A laboratory's workshop must be able to correct a pipette by at least 1 µL either way without changing its reading. This nut does so by moving the stop at which dispensing ends. Heights are from its contact with the stop sleeve, at mid-setting.

- Handle: M16 x 1 internal thread from −1.5 to 5.2 mm, then a smooth bore, 16.35 mm at 6.5 mm.
- The stop sleeve, 11.2 to 14.6 mm in diameter at its top, pushes up with about 15 N and leaves the nut at every full press.
- The 1.8 mm piston sweeps 2.545 µL for each mm that the stop moves.
- A 10 mm button stem slides through and needs guiding.
- An O-ring, 14.5 x 1 mm, is to rub in the smooth bore and hold the setting.
- The key straddles the stem from above. Its blades are 1.5 mm wide, 1.4 mm deep and 12.8 mm across.
- The stem's head comes down to 10.8 mm.
- 15 to 40 °C, no oil; 50,000 a year.

A screwed ring turns the correction into a small, repeatable movement: one turn is 1 mm, or 2.5 µL, so 1 µL takes 0.4 of a turn. The stem slides through it at every press without oil, which suits acetal. The 1 mm pitch can be moulded.

- **Thread:** M16 x 1 over the lower 5.9 mm. Four to five turns engage, enough for 15 N.
- **Groove:** 1.3 mm wide and 14.76 mm at its floor, centred 6.55 mm up, where the handle's bore is smooth. It leaves the O-ring (16.35 − 14.76) / 2 = 0.8 mm, a squeeze of 20%. This drag also holds the nut while the sleeve is pressed away and the thread is unloaded.
- **Bore:** 10.2 mm at the foot, a close guide for the stem.
- **Slots:** four in the top face, 1.8 mm wide and 1.5 mm deep, open to the bore. The key reaches them beside the stem, so the button can stay on.

No stop limits upward travel: the nut can be screwed right out.

CAD program (build123d, mm):

```python
"""Calibration nut."""

from build123d import *

CAL_H = 8
CAL_D = 16
DRAG_D = 14.5
DRAG = 6.55
DRAG_W = 1.3


def outline(*points, on=Plane.XZ):
    """A face through points: (r, z) of a round piece, or a side view."""
    with BuildSketch(on) as sketch:
        with BuildLine():
            Polyline(*points, close=True)
        make_face()
    return sketch.sketch


r, groove = CAL_D / 2, DRAG_D / 2 + 0.13
with BuildPart() as nut:  # with the groove for its drag ring
    revolve(outline((5.1, 0), (r - 0.6, 0), (r, 0.6), (r, DRAG - DRAG_W / 2), (groove, DRAG - DRAG_W / 2), (groove, DRAG + DRAG_W / 2), (r, DRAG + DRAG_W / 2), (r, CAL_H), (5.19, CAL_H)), Axis.Z)
    with Locations((0, 0, CAL_H)):
        with PolarLocations(5.5, 4):  # slots for an open-sided service key
            Box(2, 1.8, 3, mode=Mode.SUBTRACT)

result = nut.part
```
